The drain nipple of a chiller's tank carries a hand-worked valve, and the tank's wall is too thin to hold the two alone. This part reinforces the wall there.

- Datum: the nipple's axis at the outer face of the tank's rear wall. The nipple is 18 mm across.
- The wall is 2 mm stainless steel 304. Its lower fold has an outside radius of 4 mm and ends at the floor's underside, 14 mm below the axis. The tank's side is 40 mm away on one hand.
- The valve's end stands 100 mm out from the wall. A hand or a dragged hose may push it in any direction across the axis with 200 N.
- Foam 20 mm thick covers the wall and is cut away round the part.
- The wall may be at 15 °C and damp with condensation.
- Yearly need: 400.

A push on the valve puts 200 N × 0.1 m = 20 N·m into the wall. Through the 18 mm nipple alone, that would be a pair of forces of 20 / 0.018 = 1,100 N on 2 mm sheet. A plate 50 mm high, which lies on the flat wall over 46 mm, brings them down to 20 / 0.046 = 435 N.

The plate is 70 mm wide and 6 mm thick. At three times the wall's thickness it is 27 times as stiff in bending, so it spreads the load to its edges. Its hole sits 14 mm above its lower edge, which puts that edge level with the tank's floor, where the fold stiffens the wall. The fold curves away behind the plate's lowest 4 mm, so the weld along that edge must fill the groove between them. Sideways it stops 5 mm short of the tank's side.

The 18.4 mm hole clears the nipple by 0.2 mm all round, close enough to weld. The corners are rounded to 8 mm, so no sharp corner presses on the thin wall.

It is laser-cut from flat stainless steel 304, which welds to the tank and stands the damp.

CAD program (build123d, mm):

```python
"""Drain pad. Its origin is the middle of the face that lies on the wall, 11 mm above the nipple's axis; y points up and z away from the tank."""

from build123d import *

X, Y, Z = Vector(1, 0, 0), Vector(0, 1, 0), Vector(0, 0, 1)
CUT = Mode.SUBTRACT
SHEET = 2.5
RAIL_ZS = (249, 536.5, 902.5)
TANK_SHELF_Z = RAIL_ZS[0] + 2 * SHEET
PLAY = 0.1
TANK_YS = (420, 820)
FOAM = 20
TANK_Z = TANK_SHELF_Z + FOAM
DOUBLER_T = 6
DRAIN_PAD = (70, 50)
DRAIN = (100, 288)
DRAIN_D = 18


def at(point, axis=Z, across=None):
    """A place whose z lies along axis."""
    return Location(Plane(point, x_dir=across or (Y if abs(axis.X) > 0.9 else X), z_dir=axis))


def rear(x, z, y):
    return at((x, y, z), Y, -X)


DRAIN_AT = rear(*DRAIN, TANK_YS[1])
DRAIN_PAD_AT = rear(DRAIN[0], TANK_Z + DRAIN_PAD[1] / 2, TANK_YS[1])


def rod(d, zs, *places, mode=Mode.ADD):
    with Locations(*(place * Pos(0, 0, sum(zs) / 2) for place in places or [Pos()])):
        Cylinder(d / 2, max(zs) - min(zs), mode=mode)


def bore(d, zs, *places):
    rod(d, zs, *places, mode=CUT)


def pad(size, r, zs, *places, mode=Mode.ADD, draft=0):
    """A rectangle with round corners, from one height to another; with draft it narrows that way."""
    with BuildSketch(*(Plane(place).offset(zs[0]) for place in places or [Pos()])) as outline:
        RectangleRounded(size[0], size[1], r)
    extrude(outline.sketch, zs[1] - zs[0], taper=draft, mode=mode)


def seen_from(place, others):
    return [place.inverse() * other for other in others]


with BuildPart() as plate:
    pad(DRAIN_PAD, 8, (0, DOUBLER_T))
    bore(DRAIN_D + 4 * PLAY, (0, DOUBLER_T), *seen_from(DRAIN_PAD_AT, [DRAIN_AT]))

result = plate.part
```
